A robot vacuum draws air and dirt through a slot in its underside, 11 long and 64 wide, with 4 mm corners. This part closes the space between slot and floor behind and beside the opening, so that the air comes from the front.

Datum: the slot's middle at floor level, x forward, z up, in mm. The chassis underside is at z 11. A screwed frame, whose lower face is at z 8.8, clamps the part against it. Behind x 1.2 the frame leaves a passage of 13.8 x 66.8 and, in its top face, a recess of 18 x 71, 1 deep.

The robot drives over hard floors, low carpet and 12 mm sills at 0.25 m/s, and it also turns on the spot. Sand and hair pass constantly. One per robot, 60,000 a year.

Anything stiff here would catch on a sill, so the lip is moulded in soft TPE and bends out of the way.

Seen from above it is a U, open to the front where the dirt arrives. Its arms end near the middle of the slot. The inside follows the 11 x 64 mm opening, so no step catches hair.

The wall is 1.3 mm thick at the top and about 1.2 mm at the tip. It hangs 8 mm below the frame, long enough to fold. The tip ends 0.8 mm above the floor: on a hard floor it does not rub, and little air gets in from behind.

A flange 1.2 mm thick fills the frame's recess. Its outline of 17.6 x 70.6 mm is cut off at x 1, which leaves 9.8 x 70.6 mm. The frame clamps it, so that the lip needs no glue and can be changed by unscrewing the frame. The recess is 1 mm deep, which makes a pinch of 0.2 mm. A flange only 1 mm thick would not be pinched at all, and a sill met in reverse could draw it forward out of its 1.9 mm hold.

The grip is firmest at the ends of the U, close to the frame's two screws. Its weak spot is the middle: the screws are 77 mm apart, and the frame's rear bar bows away by 0.2 mm under some 2 N. Whether the lip stays put there is still to be tried, by driving the first samples backward over a 12 mm sill.

The model, in CadQuery:

```python
"""Suction lip."""

import cadquery as cq

DRAFT = 1  # degrees
FLOOR_Z = 11
MOUTH = (11, 64)


def centred(long, wide, r):
    """A rounded rectangle on the floor's plane."""
    outline = cq.Sketch().rect(long, wide).vertices().fillet(r)
    return cq.Workplane("XY", origin=(0, 0, FLOOR_Z)).placeSketch(outline)


wall = centred(MOUTH[0] + 2.6, MOUTH[1] + 2.6, 5.3).extrude(0.8 - FLOOR_Z, taper=1.5)
flange = centred(MOUTH[0] + 6.6, MOUTH[1] + 6.6, 7.3).extrude(-1.2)  # the frame's recess is 1 deep, and pinches it by 0.2
mouth = centred(MOUTH[0], MOUTH[1], 4).extrude(-FLOOR_Z, taper=DRAFT)

side = (
    cq.Workplane("XZ")
    .polyline([(1, FLOOR_Z + 1), (1, FLOOR_Z - 1.2), (0, 0), (20, 0), (20, FLOOR_Z + 1)])
    .close()
    .extrude(60, both=True)
)

result = wall.union(flange).cut(mouth).cut(side)
```
